This part carries the cells of a battery backup unit and joins them to its circuit board. Heights are from the host's floor, lengths from the board's front edge, widths from the centreline.

- Cells: eight, 18.4 × 65 mm, lengthwise, four abreast at 18.8 mm pitch; axes 11.8 mm high; rows start at 56.6 and 122.8 mm.
- Board: underside 4 mm high, rear edge at 53 mm; 2.7 mm holes at (±31, 43), 2.3 mm holes at (±33.2, 49.5).
- Two live legs on the pack, from 10.3 to 27.3 mm each side, run forward from the cells 2.2 mm high and turn up at 50 mm; they reach 6.6 mm high. The board, lowered from above, must be guided before it meets them.
- Folded links between the rows reach down to 2.4 mm, from 8.8 to 28.8 mm each side.
- A live link, 68.6 mm wide and up to 19.3 mm high, and its paper reach 188.4 mm; shield them.
- A 0.2 mm film wraps the outside.
- Held by the board, the pack's 3.6 N acts at 122 mm.
- Flame rating V-0; 50,000 a year.

The shape has many ribs and seats, so it is injection moulded, in PBT-GF30 V0, with 1° draft.

The floor is 1.6 mm thick. Three 1.2 mm saddles under each row, 29 mm apart, hold the cells 0.8 mm above it, with 0.05 mm for glue. The outer lengthwise ribs stop between the rows to clear the folded links; only the middle rib runs on.

Pilot pins 2 mm across reach 8.5 mm high, so they enter the board 1.9 mm before the legs. Bosses 7 mm across have 3.2 mm holes for threaded inserts. The M2.5 inserts are 3.5 mm across, so their knurls melt 0.15 mm into the plastic all round. In 3.5 mm holes they would have nothing to grip, and the screws would pull them out.

The pack's moment about the screws is 3.6 × 79 ≈ 285 N·mm. Rails start 9 mm ahead of the screws and bear on the board with 32 N.

The end wall rises to 19.2 mm and has rounded top corners. The live link stands 0.1 mm above it, and about 1 mm outside it at the corners, so the paper must cover the link there.

The part in CadQuery (millimetres):

```python
"""Tray. Two wide rails carry the board, as far as the first saddle; the end wall shields the rear link."""

import math
import cadquery as cq

BOARD_Z = 4
MOUNTS = [(-31, 43), (31, 43)]
PILOTS = [(-33.2, 49.5), (33.2, 49.5)]
PILOT_D = 2
PILOT_H = 4.5
CELL_D = 18.4
CELL_L = 65
CELL_PITCH, CELL_Y, CELL_Z = 18.8, 56.6, 11.8
PAPER_T = 0.3
LINK_T = 0.3
FOLD_R = 0.3
MID_Y = CELL_Y + CELL_L + LINK_T + FOLD_R
ROW_YS = (CELL_Y, MID_Y + FOLD_R + LINK_T)
REAR_Y = ROW_YS[1] + CELL_L
FILM = 0.2
TRAY_W, TRAY_Y, WALL, RAIL_W, TRAY_EDGE, DRAFT = 70, 34, 1.6, 3.5, 1.6, 1
RIB_T, ROOT_R, SADDLE_Z, SADDLE_PITCH, GLUE = 1.2, 0.4, 6.5, 29, 0.05
END_WALL_Z, END_WALL_R = 19.2, 6
BOSS_D = 7
INSERT_HOLE = 3.2  # the inserts are 3.5 across, and their knurls melt into the wall
TRAY_END = REAR_Y + LINK_T + PAPER_T + 0.1 + WALL

length, floor = TRAY_END - TRAY_Y, FILM + WALL
rows = [(0, y + CELL_L / 2) for y in ROW_YS]
saddles = [(0, y + k * SADDLE_PITCH) for _, y in rows for k in (-1, 0, 1)]
slope = math.tan(math.radians(DRAFT))


def ribs(points, width, depth, top):
    """Drafted blocks that stand on the floor, centred on the points."""
    return (
        cq.Workplane("XY", origin=(0, 0, floor))
        .pushPoints(points)
        .rect(width, depth)
        .extrude(top - floor, taper=DRAFT)
    )


tray = (
    cq.Workplane("XY", origin=(0, TRAY_Y + length / 2, FILM))
    .box(TRAY_W, length, 2 * WALL, centered=(True, True, False))
    .edges("|Y and <Z")
    .fillet(TRAY_EDGE)
    .cut(
        cq.Workplane("XY", origin=(0, TRAY_Y + length / 2, floor))
        .box(TRAY_W + 2, length + 2, 2 * WALL, centered=(True, True, False))
    )
)

end_wall = (
    ribs([(0, TRAY_END - WALL / 2)], TRAY_W, WALL, END_WALL_Z)
    .edges("|Y and >Z")
    .fillet(END_WALL_R)
)
walls = end_wall
for width, end in ((WALL, TRAY_END), (RAIL_W, saddles[0][1])):
    x, y = (TRAY_W - width) / 2, (TRAY_Y + end) / 2
    walls = walls.union(ribs([(-x, y), (x, y)], width, end - TRAY_Y, BOARD_Z))

boss_h = BOARD_Z - floor
boss_x, boss_y = MOUNTS[1]
boss = cq.Workplane(
    obj=cq.Solid.makeCone(
        BOSS_D / 2, BOSS_D / 2 - boss_h * slope, boss_h, cq.Vector(boss_x, boss_y, floor)
    )
)
walls = (
    walls.union(boss)
    .union(boss.rotate((0, boss_y, 0), (0, boss_y, 1), 180))
    .union(ribs(saddles, TRAY_W - WALL, RIB_T, BOARD_Z))
    .union(
        ribs(
            [(k * CELL_PITCH, y) for _, y in rows for k in (-1, 0, 1)],
            RIB_T,
            2 * SADDLE_PITCH,
            BOARD_Z,
        )
    )
    # only the middle rib runs on between the folds of the links
    .union(ribs([(0, MID_Y)], RIB_T, CELL_L, BOARD_Z))
    .union(ribs(saddles, 3 * CELL_PITCH, RIB_T, SADDLE_Z))
)

roots = cq.selectors.BoxSelector(
    (0.1 - TRAY_W / 2, TRAY_Y + 0.1, floor - 0.01),
    (TRAY_W / 2 - 0.1, TRAY_END - 0.1, floor + 0.01),
)
tray = tray.union(walls).edges(roots).fillet(ROOT_R)

cells = (
    cq.Workplane("XZ", origin=(0, CELL_Y, CELL_Z))
    .rarray(CELL_PITCH, 1, 4, 1)
    .circle(CELL_D / 2 + GLUE)
    .extrude(CELL_Y - REAR_Y)
)
tray = tray.cut(cells)

pilot = (
    cq.Workplane(obj=cq.Solid.makeCone(PILOT_D / 2, PILOT_D / 2 - PILOT_H * slope, PILOT_H))
    .faces(">Z")
    .edges()
    .chamfer(PILOT_D / 4)
)
for x, y in PILOTS:
    tray = tray.union(pilot.translate((x, y, BOARD_Z)))

result = (
    tray.copyWorkplane(cq.Workplane("XY", origin=(0, 0, BOARD_Z)))
    .pushPoints(MOUNTS)
    .hole(INSERT_HOLE)
)
```
